Eighty times a year we need the right-hand side wall of a medical cart, which closes the frame and backs a white plastic cheek. It fits between a base plate and a top plate 913 mm apart. Each plate has two M4 threads, 160 mm apart, 16 mm inward from the wall's outer face; the frame's uprights begin 33 mm inward. Taking the front lower thread and the base plate's top as datum, the cheek's three M4 fixings lie 10 mm back and 508 mm up, 140 back and 828 up, and 312 back and 23 up. The wall may reach 352 mm back at its foot and 301 mm at its head. The rear door and the connector panel below it end 4 mm inward from the wall's outer face, 215 to 217 mm back; they stop the wall when it is pressed in, and come out to the rear between the side walls. People lean on it with up to 220 N. It must be earthed through the plates and stand disinfectant.

A large flat wall with fixings along two edges is a folded sheet. I choose 3 mm 5052-H32 aluminium, which bends without cracking at a 3 mm inside radius and doesn't rust where the coating is scratched.

Flanges 26 mm deep along top and bottom stiffen the edges and carry the M4 holes 16 mm from the outer face. They end 7 mm short of the uprights. The web starts 60 mm ahead of the front screws and runs back 348 mm at the foot and 294 mm at the head, so its slanted rear edge stays inside the room at both ends.

A lean on that rear edge sets the thickness. Halfway up, the edge stands 104 mm behind the door, so 220 N bends the web with 22,900 N mm. Spread over some 210 mm of height, that would be 163 MPa in 2 mm sheet, and 5052-H32 is sure to spring back only up to 160 MPa at best; the edge would also give by 8 mm or more. A fold there would block the door, so the whole sheet is 3 mm. That brings the stress down to 73 MPa and still leaves the door 1 mm; the edge gives by 2.5 mm or more.

Three 4.5 mm holes let the cheek be screwed on from inside, with no heads on show from the side; only the lowest, 95 mm behind the connector panel, is seen from the rear. The panel is powder coated, but the flanges are masked: bare metal on the plates makes the earth path.

The model, in FreeCAD:

```python
"""Arm cart right panel.

x points to the cart's front, y up, and z inward from the wall's outer face. The origin is level with the room's floor: the base plate's top is at y = 132, and the front screws are at x = 50."""

import FreeCAD as App
import Part
from FreeCAD import Vector
from math import radians, sin, cos

CLEARANCE = {2: 2.4, 3: 3.4, 4: 4.5, 5: 5.5, 6: 6.6, 8: 9, 12: 13}
SHELL_TOP = 1070
TRIM_THICK = 3
DECK_THICK = 8
DECK = SHELL_TOP + TRIM_THICK + DECK_THICK
CASTOR_HEIGHT = 122
BASE_THICK = 10
TOP_THICK = 8
DECK_STANDOFF = 20
FLOOR = CASTOR_HEIGHT + BASE_THICK
CEILING = DECK - DECK_THICK - DECK_STANDOFF - TOP_THICK
SHEET, SHEET_BEND, FLANGE, FLANGE_HOLE = 3, 3, 26, 16
PANEL_SCREW_Y, PANEL_FLANGE_Y, PANEL_TOP_FRONT = (-50, 110), (-105, 150), -110
BOSSES = ((-40, 640), (90, 960))
PANEL = (-110, 298, 244)
SILL_BOSS = (262, 155)
SETBACK = SHEET + SHEET_BEND


def folded_flange(y, out):
    """A flange with its bend and screw holes, on the web's edge at y; out is 1 if it lies above the edge, -1 if below."""
    f0, f1 = PANEL_FLANGE_Y

    def point(u, z):
        return Vector(f0, y + out * u, z)

    def bend(r):
        return point(r * sin(radians(45)), SETBACK - r * cos(radians(45)))

    edges = [
        Part.Arc(point(0, 0), bend(SETBACK), point(SETBACK, SETBACK)).toShape(),
        Part.LineSegment(point(SETBACK, SETBACK), point(SETBACK, FLANGE)).toShape(),
        Part.LineSegment(point(SETBACK, FLANGE), point(SHEET_BEND, FLANGE)).toShape(),
        Part.LineSegment(point(SHEET_BEND, FLANGE), point(SHEET_BEND, SETBACK)).toShape(),
        Part.Arc(point(SHEET_BEND, SETBACK), bend(SHEET_BEND), point(0, SHEET)).toShape(),
        Part.LineSegment(point(0, SHEET), point(0, 0)).toShape(),
    ]
    flange = Part.Face(Part.Wire(edges)).extrude(Vector(f1 - f0, 0, 0))
    holes = [Part.makeCylinder(CLEARANCE[4] / 2, SHEET, Vector(x, y + out * SETBACK, FLANGE_HOLE), Vector(0, -out, 0))
             for x in PANEL_SCREW_Y]
    return flange.cut(holes)


def side_panel_blank():
    """Web and flanges before they are mirrored for the right side: x points to the cart's rear, y up."""
    low, high = FLOOR + SETBACK, CEILING - SETBACK
    front, rear_low, rear_high = PANEL
    corners = [(front, low, 2), (rear_low, low, 6), (rear_high, high, 20), (PANEL_TOP_FRONT, high, 2)]
    points = [Vector(x, y, 0) for x, y, r in corners]
    web = Part.Face(Part.makePolygon(points + points[:1])).extrude(Vector(0, 0, SHEET))
    for x, y, r in corners:
        middle = Vector(x, y, SHEET / 2)
        web = web.makeFillet(r, [e for e in web.Edges if e.CenterOfMass.distanceToPoint(middle) < 0.01])
    web = web.cut([Part.makeCylinder(CLEARANCE[4] / 2, SHEET, Vector(x, y, 0)) for x, y in [*BOSSES, SILL_BOSS]])
    return web.multiFuse([folded_flange(low, -1), folded_flange(high, 1)]).removeSplitter()


result = side_panel_blank().mirror(Vector(0, 0, 0), Vector(1, 0, 0))
Part.show(result)
```
